A tracked robot for schools should have a face like a small car's. The part wanted closes its sloping front, holds two lamps and helps to keep the frame square. Heights run up the slope from the line through the lamps.

- Lamps: M10 stems 103 mm apart, each with a 17 mm washer in front and a nut 14 mm across flats behind.
- It fits between side plates whose inner faces are 132 mm apart.
- M3 screws come through each side plate at heights of -1.5 and 7 mm, 10 mm behind the front face. They are driven from outside, with no access for a nut.
- The bonnet's underside crosses the slope at a height of 16 mm.
- Air should pass through.
- Yearly need: 2,000.

The lamps want a flat face and the side screws want faces square to it, so the grille is a 2 mm aluminium 5052-H32 sheet, laser cut, with both ends bent back. It is anodised, as it is the part people see.

The flanges are 15 mm deep. At 10 mm from the front face the 4.2 mm holes for clinch nuts lie 3.9 mm clear of the bends, so they are cut in the flat with the rest.

The lamp holes are 10.3 mm. Each washer ends 2 mm short of the bend, so it lies flat. Three slots 3.2 mm wide let air in and make the car's face. The middle one is 86 mm long and stops at the washers' edges; the outer two are 76 mm. Bars of 4.1 mm remain between them.

The upper edge rises to 15.5 mm in the middle, just under the bonnet. The lower edge comes to a shallow point.

CAD program (CadQuery, mm):

```python
"""Grille."""

import math

import cadquery as cq

SHEET = 2
BEND_R = 2
INNER = 66  # centre line to the inner face of a side plate
FLAT = INNER - SHEET - BEND_R  # half the width of the flat face, between the bends
CLINCH_HOLE = 4.2
GRILLE_TOP, GRILLE_BOTTOM = 13, -14
GRILLE_BROW, GRILLE_BROW_X = 15.5, (35, 40)
GRILLE_TIP, GRILLE_TIP_X = -21, 47
GRILLE_SLOTS, GRILLE_SLOT_W = [(0, -7.3, 76), (0, 0, 86), (0, 7.3, 76)], 3.2
GRILLE_FLANGE_H, GRILLE_RAKE = 15, 10
GRILLE_SCREWS, GRILLE_SCREW_DROP = (-1.5, 7), 10
FLANGE_R = 2
LAMP_X = 51.5
LAMP_HOLE = 10.3


def bend():
    """The right-angle bend between the face and the flange at +x."""
    outer = BEND_R + SHEET
    c = math.sqrt(0.5)
    return (
        cq.Workplane("XZ", origin=(FLAT, GRILLE_BOTTOM, -outer))
        .moveTo(BEND_R, 0)
        .lineTo(outer, 0)
        .threePointArc((outer * c, outer * c), (0, outer))
        .lineTo(0, BEND_R)
        .threePointArc((BEND_R * c, BEND_R * c), (BEND_R, 0))
        .close()
        .extrude(-(GRILLE_TOP - GRILLE_BOTTOM))
    )


def grille_face():
    half = [(GRILLE_TIP_X, GRILLE_BOTTOM), (FLAT, GRILLE_BOTTOM), (FLAT, GRILLE_TOP), (GRILLE_BROW_X[1], GRILLE_TOP), (GRILLE_BROW_X[0], GRILLE_BROW)]
    face = (
        cq.Workplane("XY")
        .polyline([(0, GRILLE_TIP), *half, *[(-x, y) for x, y in half[::-1]]])
        .close()
        .extrude(-SHEET)
        .edges("|Z")
        .filter(lambda e: abs(e.Center().x) < FLAT - 1)
        .fillet(2 * FLANGE_R)
    )
    for x, y, length in GRILLE_SLOTS:
        face = face.cut(cq.Workplane("XY").center(x, y).slot2D(length, GRILLE_SLOT_W).extrude(-SHEET))
    lamps = cq.Workplane("XY").pushPoints([(-LAMP_X, 0), (LAMP_X, 0)]).circle(LAMP_HOLE / 2).extrude(-SHEET)
    return face.cut(lamps)


def grille_flange():
    """The flat of the flange at +x: local x runs down from the end of its bend; height and drop count from the plate's outer face."""
    plane = cq.Plane(origin=(INNER, 0, -(SHEET + BEND_R)), xDir=(0, 0, -1), normal=(1, 0, 0))
    reach = GRILLE_FLANGE_H - SHEET - BEND_R
    flange = (
        cq.Workplane(plane)
        .polyline([(0, GRILLE_BOTTOM), (reach, GRILLE_BOTTOM + GRILLE_RAKE), (reach, GRILLE_TOP), (0, GRILLE_TOP)])
        .close()
        .extrude(-SHEET)
        .edges("|X")
        .edges("<Z")
        .fillet(FLANGE_R)
    )
    screws = (
        cq.Workplane(plane)
        .pushPoints([(GRILLE_SCREW_DROP - SHEET - BEND_R, y) for y in GRILLE_SCREWS])
        .circle(CLINCH_HOLE / 2)
        .extrude(-SHEET)
    )
    return flange.cut(screws)


side = bend().union(grille_flange())
plate = grille_face().union(side).union(side.mirror("YZ"))

result = plate
```
